A small mirror with a magnet on its back steers a rover camera's view. This piece carries the mirror's upright pivots and the coils that turn it. Datum: where the mirror's two axes cross; the view is toward -y, z up.

- The bench lies at z = -18: M1.6 screws at x = ±6.5, locating pins for 2 mm holes at y = ±5.5, a round one at -5.5 and a diamond pin at 5.5.
- The mirror's ring is 27 mm wide, 25.4 mm high and 2.6 mm thick, and stands at 45°. It turns on two 1 mm pivots on z, bonded in once it is inside.
- Two 1 mm pins must stop the ring 18° either way.
- Four coils, 29 x 23 x 2 mm with 24 x 18 mm openings, lie round the y axis. Two of 31 x 31 x 2 mm, with 26 mm openings, lie across it.
- The camera looks in from +x at y = -1.5.
- The deck is at z = 21. No magnetic material; no glare.
- Two a year.

Six coils on six sides suggest a box, and the view needs its front open. So the former is a square tube along y, 30 mm outside, 26 mm inside and 23 mm long. The side coils lie on its flat faces and the end coils on its rims, whose 26 mm openings match the tube's. It is milled from 6061 aluminium, which is not magnetic, and painted black.

The 25.4 mm ring goes in from the front with 0.3 mm above and below, then the pivots go in through 1.05 mm holes in roof and floor. Two more holes in the roof, 6 mm from the axis, take the stop pins behind the ring. Across the tube the 27 mm ring measures 20.9 mm at 45°, and 25.2 mm at the wider stop, so it clears the 26 mm room. A 16 mm port in the +x wall lets the camera look in through that coil's opening.

The foot is a pedestal of 20 x 16 mm, so the bottom coil slips over it. At 3 mm high it leaves 1 mm between that coil and the bench. With its coil the top ends at z = 17, clear of the deck.

CAD program (CadQuery, mm):

```python
"""Coil former. A square tube along y on a pedestal, about the gimbal's centre; two pins in its roof stop the pan."""

import math
import cadquery as cq

BOND = 0.05  # the play in a bonded seat
DOWEL = (2, 5)
POCKET_R = 3.5
BENCH_LOW = -18
FORMER, FORMER_L, FORMER_ROOM, FORMER_PORT = 30, 23, 26, 16
PEDESTAL, FORMER_SCREW, FORMER_DOWEL = (20, 16), 6.5, 5.5
GIMBAL_T = 2.6
MIRROR_T = 0.8
PIVOT_SHIFT = round((GIMBAL_T / 2 + MIRROR_T) / math.sqrt(2), 1)  # puts the mirror's face where the view's axis, along y, meets the camera's
PIVOT = (1, 4)
PAN = 15
STOP_MARGIN = 3
PAN_STOP = (1, 5)
PAN_STOP_R = 6


def polar(radius, angle):
    return radius * math.cos(math.radians(angle)), radius * math.sin(math.radians(angle))


FORMER_SCREWS, FORMER_DOWELS = [(i * FORMER_SCREW, 0) for i in (-1, 1)], [(0, j * FORMER_DOWEL) for j in (-1, 1)]
PAN_STOP_ANGLE = PAN + STOP_MARGIN + math.degrees(math.asin((GIMBAL_T + PAN_STOP[0]) / 2 / PAN_STOP_R))
PAN_STOPS = [polar(PAN_STOP_R, 45 + PAN_STOP_ANGLE), polar(PAN_STOP_R, 225 - PAN_STOP_ANGLE)]  # behind the ring

pedestal = (
    cq.Workplane("XY", origin=(0, 0, BENCH_LOW))
    .rect(*PEDESTAL)
    .extrude(-BENCH_LOW - FORMER / 2)
    .edges("|Z")
    .fillet(2)
)
room = cq.Workplane("XY").box(FORMER_ROOM, 2 * FORMER, FORMER_ROOM).edges("|Y").fillet(POCKET_R)
port = cq.Workplane("YZ", origin=(0, -PIVOT_SHIFT, 0)).circle(FORMER_PORT / 2).extrude(FORMER / 2)

former = (
    cq.Workplane("XY")
    .box(FORMER, FORMER_L, FORMER)
    .union(pedestal)
    .cut(room)
    .cut(port)
    .cut(cq.Workplane("XY").circle((PIVOT[0] + BOND) / 2).extrude(FORMER, both=True))
    .cut(cq.Workplane("XY").pushPoints(PAN_STOPS).circle((PAN_STOP[0] + BOND) / 2).extrude(FORMER / 2))
)
for diameter, places in ((1.6, FORMER_SCREWS), (DOWEL[0], FORMER_DOWELS)):
    former = former.cut(cq.Workplane("XY").pushPoints(places).circle(diameter / 2).extrude(BENCH_LOW))

result = former
```
